This cover closes the left half of a robot's base, roof and flank. It has to go on and off with the column standing. 100 a year.

Origin on the floor at the centre, x left, y rearward.
- A mirrored cover meets it at x 0. End covers, 580 wide outside, meet it at y ±239.2.
- Column: 130 from the centre line, from y 5 back; from y 114 a box on it reaches 132.
- A plate at 339.3 carries the roof on rubber strips, also under a kneeling 80 kg fitter. Screw heads, 9.5 across, rise to 342 at x 0, y −225 and −15.
- A hatch lid on the plate spans x ±90, y −193 to −37.
- A loose panel lies on top, dished to R2000, lowest at 344.2. Its 15 mm magnets reach down at x 59, y −212 and −18.
- Two sensors, 19.6 across, look out at y ±199, 237 high.
- The steel frame at x 283 reaches to y ±160. Within y ±120 its upper half, from 180 down to 116, should be hidden.

Splitting the roof at the centre line lets the cover slide in from the side round the standing column. At 100 a year I thermoform it from 3 mm PC-ABS, then rout it from above and from the side. The tool leans, so that the tall flank gets draft.

The roof follows the panel's dish with its top at 344 in the middle, which puts the underside at 341. The screw heads reach 342, so they get holes of 15.6, half of each in this cover. The same cutter path opens the two magnet holes. The hatch opening is 2 mm larger than the lid all round.

The notch clears column and box by 0.5 mm. At x 0 the edge stays back 0.4, because formed and routed edges stray more than moulded ones. The end covers are formed and routed too. Ends at y ±239 would leave only 0.2 to them, 0.6 less than the 0.8 between the two halves, and the edges could foul. So both ends stop at y ±238.4, which leaves 0.8 there as well. The sensors get 20 mm holes. Between the wheels a skirt hangs down to 108, in one piece with the flank, and hides the frame's upper half except at its ends.

The model, in build123d:

```python
"""Left side shell."""

import math
from functools import cache
from build123d import *

X, Y, Z = Vector(1, 0, 0), Vector(0, 1, 0), Vector(0, 0, 1)
ADD, CUT, KEEP = Mode.ADD, Mode.SUBTRACT, Mode.INTERSECT
COUNTERBORE = {2: 4.5, 2.5: 5.5, 3: 6.5, 4: 8.5, 5: 10, 6: 11, 8: 15, 10: 18}


def outline(points):
    """A face through the corners (u, v), or (u, v, radius) where a corner is rounded."""
    with BuildSketch() as sketch:
        Polygon(*[p[:2] for p in points], align=None)
        for u, v, radius in (p for p in points if len(p) == 3 and p[2] > 0):
            fillet(sketch.vertices().sort_by_distance((u, v, 0))[0], radius)
    return sketch.sketch


def grown(points, gap):
    with BuildSketch() as sketch:
        add(outline(points))
        if gap:
            offset(amount=gap)
    return sketch.sketch


def both_sides(half):
    """The corners of an outline that is symmetric in u, from those with u > 0."""
    return [*half, *((-p[0], *p[1:]) for p in reversed(half))]


def oblong(u0, u1, v0, v1, radius=0):
    return [(u0, v0, radius), (u1, v0, radius), (u1, v1, radius), (u0, v1, radius)]


def prism(section, axis, start, end, mode=ADD, at=Location()):
    """Extrudes a section along "x" (drawn in y, z), "y" (in x, z) or "z" (in x, y)."""
    plane = {"x": Plane.YZ.offset(start), "y": Plane.XZ.offset(-start), "z": Plane.XY.offset(start)}[axis]
    face = at * (plane * (outline(section) if isinstance(section, list) else section))
    return extrude(face, end - start, dir=turned_by(at, {"x": X, "y": Y, "z": Z}[axis]), mode=mode)


def block(x0, x1, y0, y1, z0, z1, mode=ADD, radius=0):
    return prism(oblong(x0, x1, y0, y1, radius), "z", z0, z1, mode)


def spin(profile, mode=ADD, at=Location()):
    """Revolves the half section (radius, z) about the z axis of at."""
    return revolve(at * (Plane.XZ * outline(profile)), Axis.Z.located(at), mode=mode)


def rod(d, start, along, length, mode=ADD):
    with Locations(facing(start, along)):
        return Cylinder(d / 2, length, align=(Align.CENTER, Align.CENTER, Align.MIN), mode=mode)


def facing(point, way):
    return Location(Plane(Vector(point), z_dir=Vector(way)))


def moved_by(place, point):
    return (place * Pos(Vector(point))).position


def turned_by(place, way):
    return moved_by(place, way) - place.position


def faired(rows):
    """Rows at even steps, on curves that pass through the given ones and never overshoot them."""
    steps = [math.hypot(b[0] - a[0], max(abs(v - u) for u, v in zip(a[1:4], b[1:4]))) for a, b in zip(rows, rows[1:])]
    rates = [[(v - u) / h for u, v in zip(a, b)] for a, b, h in zip(rows, rows[1:], steps)]
    slopes = [rates[0], *([2 * p * q / (p + q) if p * q > 0 else 0 for p, q in zip(a, b)] for a, b in zip(rates, rates[1:])), rates[-1]]
    out, count = [], min(max(round(1.6 * sum(steps) / min(steps)), 8), 30)
    for i in range(count):
        s, k = i * sum(steps) / (count - 1), 0
        while k < len(steps) - 1 and s > steps[k]:
            s, k = s - steps[k], k + 1
        t, h = s / steps[k], steps[k]
        out.append([(1 + 2 * t) * (1 - t) ** 2 * a + t * (1 - t) ** 2 * h * p + t * t * (3 - 2 * t) * b + t * t * (t - 1) * h * q
                    for a, b, p, q in zip(rows[k], rows[k + 1], slopes[k], slopes[k + 1])])
    return out


def inset(rows, wall, signs, ends):
    """The rows of the room inside a wall. ends: 1 where an end is closed, -1 where it is open."""
    out = []
    for k, row in enumerate(rows):
        a, b = rows[max(k - 1, 0)], rows[min(k + 1, len(rows) - 1)]
        slopes = [-sign * (b[i] - a[i]) / (b[0] - a[0]) for i, sign in enumerate(signs, 1)]
        mean = sum(slopes) / len(slopes)
        shift = ends[0] if k == 0 else -ends[1] if k == len(rows) - 1 else mean / math.hypot(1, mean)
        sizes = [row[i] + sign * wall * (math.hypot(1, m) - m * shift) for (i, sign), m in zip(enumerate(signs, 1), slopes)]
        out.append((row[0] + wall * shift, *sizes, *row[len(signs) + 1:]))
    return out


BASE_W, BASE_L, BASE_CORNER = 580, 780, 150
SHELL_Z, BELT_Z, EAVE_Z, DECK_Z = 175, 250, 328, 346
BASE_ROWS = [(BELT_Z, BASE_L / 2, BASE_CORNER), (262, 387, 150), (278, 376, 150), (300, 348, 146), (EAVE_Z, 290, 132)]  # z, half length, corner
BASE_CROWN, BASE_BLEND = (356, 252, 196, 62), 0.16  # z, half width, half length, corner; the share of the bevel that each of its two blends takes
TROUGH_R = 2000  # the deck is dished between its two shoulders
TROUGH_Z = DECK_Z - 2 + TROUGH_R
NOSE_SCOOP = [(-400, 226), (-374, 283, 70), (-285, 327, 300), (-160, 367), (-160, 400), (-420, 400), (-420, 226)]  # y, z: what is cut away above the roof's slope down to the front
COLUMN_W = 260
COLUMN_FRONT = 5


def plan(z, half_w, half_l, corner):
    return Plane.XY.offset(z) * outline(oblong(-half_w, half_w, -half_l, half_l, corner))


@cache
def base_body(wall=0):
    def toward(a, b, share):
        return [p + share * (q - p) for p, q in zip(a, b)]

    def blend(a, corner, b):
        return [toward(toward(a, corner, t), toward(corner, b, t), t) for t in (0.25, 0.5, 0.75, 1)]

    *nose, eave = [(z, BASE_W / 2, length, corner) for z, length, corner in faired(BASE_ROWS)]
    brow = toward(BASE_CROWN, eave, BASE_BLEND)
    outer = [*nose, *blend(nose[-1], eave, toward(eave, BASE_CROWN, BASE_BLEND)), brow, *blend(brow, BASE_CROWN, [BASE_CROWN[0], *toward(BASE_CROWN, eave, -BASE_BLEND)[1:]])]
    root = math.sqrt(2)  # a corner is set in by its reach along the diagonal
    rows = [(z, w, length, ((w + length) / root - reach) / (root - 1))
            for z, w, length, reach in inset([(z, w, length, (w + length) / root - r * (root - 1)) for z, w, length, r in outer], wall, (-1, -1, -1), (0, 1))]
    with BuildPart() as body:
        for band in (rows[:-9], rows[-10:-5], rows[-6:-4], rows[-5:]):
            loft([plan(*row) for row in band], ruled=len(band) == 2)
        extrude(plan(*rows[0]), BELT_Z - SHELL_Z + wall, dir=-Z)
        rod(2 * (TROUGH_R + wall), (0, -BASE_L / 2, TROUGH_Z), Y, BASE_L, CUT)
        prism(grown(NOSE_SCOOP, wall), "x", -BASE_W, BASE_W, CUT)
    return body.part


BOSS_WALLS = 3.5
HALF_TURN = Rot(0, 0, 180)


def bosses(s, walls=BOSS_WALLS):
    r, high = (COUNTERBORE[s.size] + walls) / 2, s.grip + s.sunk
    return [spin([(0, 0), (r, 0), (r + s.draft * high, high), (0, high)], Mode.PRIVATE, facing(Vector(p) + s.along * s.grip, -s.along)) for p in s.seats]


def creases(body, least=15):
    """The edges at which two faces meet at more than this angle."""
    def sharp(edge):
        normals = [face.normal_at(edge @ 0.5) for face in body.faces() if any(edge.is_same(side) for side in face.edges())]
        return len(normals) == 2 and normals[0].get_angle(normals[1]) > least

    return body.edges().filter_by(sharp)


def hollowed(body, wall, *screw_sets, more=(), rounded=None, roots=False):
    """Adds a body less its room. Bosses stand from its wall to the faces that carry it. rounded: picks the room's corners that get half a wall of radius. roots: so do the bosses' roots."""
    room, posts = body(wall), [boss for s in screw_sets for boss in bosses(s)]
    if rounded:
        room = room.fillet(wall / 2, creases(room).filter_by(rounded))
    left = room.cut(*posts, *more) if posts else room
    if roots:
        left = left.fillet(wall / 2, new_edges(room, *posts, combined=left))
    add(body())
    add(left, mode=CUT)


ROOF_POSTS = {"front": (0, -225), "column": (0, -15), "front left": (185, -222), "front right": (-185, -222), "hatch left": (131, -140), "hatch right": (-131, -140),
              "middle left": (200, -12), "middle right": (-205, 48), "rear left": (178, 192), "rear right": (-178, 192)}
HATCH_HALF = 92
HATCH_Y = (-195, -35)
HATCH_R = 15


def hatch(less=0):
    return oblong(less - HATCH_HALF, HATCH_HALF - less, HATCH_Y[0] + less, HATCH_Y[1] - less, HATCH_R)


BASE_WALL = 3
COWL_Y = BASE_L / 2 - BASE_CORNER - 1.6  # 0.8 short of the end covers, as much as between the two halves
ROUTED_R = 3.5
ROOF_SEAM = 0.8
SKIRT = both_sides([(140, 108, 16), (152, SHELL_Z, 6), (COWL_Y, SHELL_Z), (COWL_Y, SHELL_Z + 10)])
LAMP_Z = 237
SONAR_Y = 199
SONAR_HOLE = 20
SONARS = [turn * Pos(BASE_W / 2, y, LAMP_Z) for turn in (Location(), HALF_TURN) for y in (-SONAR_Y, SONAR_Y)]
CONTROL_FRONT, CONTROL_REAR = 114, 242
COLUMN_NOTCH = both_sides([(COLUMN_W / 2 + 0.5, COLUMN_FRONT - 0.5, ROUTED_R), (COLUMN_W / 2 + 0.5, CONTROL_FRONT - 12), (COLUMN_W / 2 + 2.5, CONTROL_FRONT - 2, 10),
                           (COLUMN_W / 2 + 2.5, CONTROL_REAR + 0.5, ROUTED_R)])
MAGNET_HOLE = 15.6
MAGNETS = [Pos(0, y, TROUGH_Z) * Rot(0, k * 1.7, 0) * Pos(0, 0, -TROUGH_R - BASE_WALL) for k in (-1, 1) for y in (-212, -18)]  # on the roof's underside
ROOF_HOLES = [tuple(place.position)[:2] for place in MAGNETS[:2]] + [ROOF_POSTS["front"], ROOF_POSTS["column"]]  # for the magnets, and for two screw heads on the seam


def base_shell(*zone):
    hollowed(base_body, BASE_WALL)
    block(*zone, 0, 400, KEEP)
    prism(COLUMN_NOTCH, "z", 200, 400, CUT)


@cache
def make_left_side_shell():
    with BuildPart() as shell:
        base_shell(ROOF_SEAM / 2, 300, -COWL_Y, COWL_Y)
        prism(SKIRT, "x", BASE_W / 2 - BASE_WALL, BASE_W / 2)
        for opening in (hatch(), *(disc(MAGNET_HOLE, *at) for at in ROOF_HOLES)):
            prism(opening, "z", 200, 400, CUT)
        for place in SONARS[:2]:
            rod(SONAR_HOLE, place.position, -X, 2 * BASE_WALL, CUT)
    return shell.part


def disc(d, u=0, v=0):
    with BuildSketch() as sketch:
        with Locations((u, v)):
            Circle(d / 2)
    return sketch.sketch


result = make_left_side_shell()
```
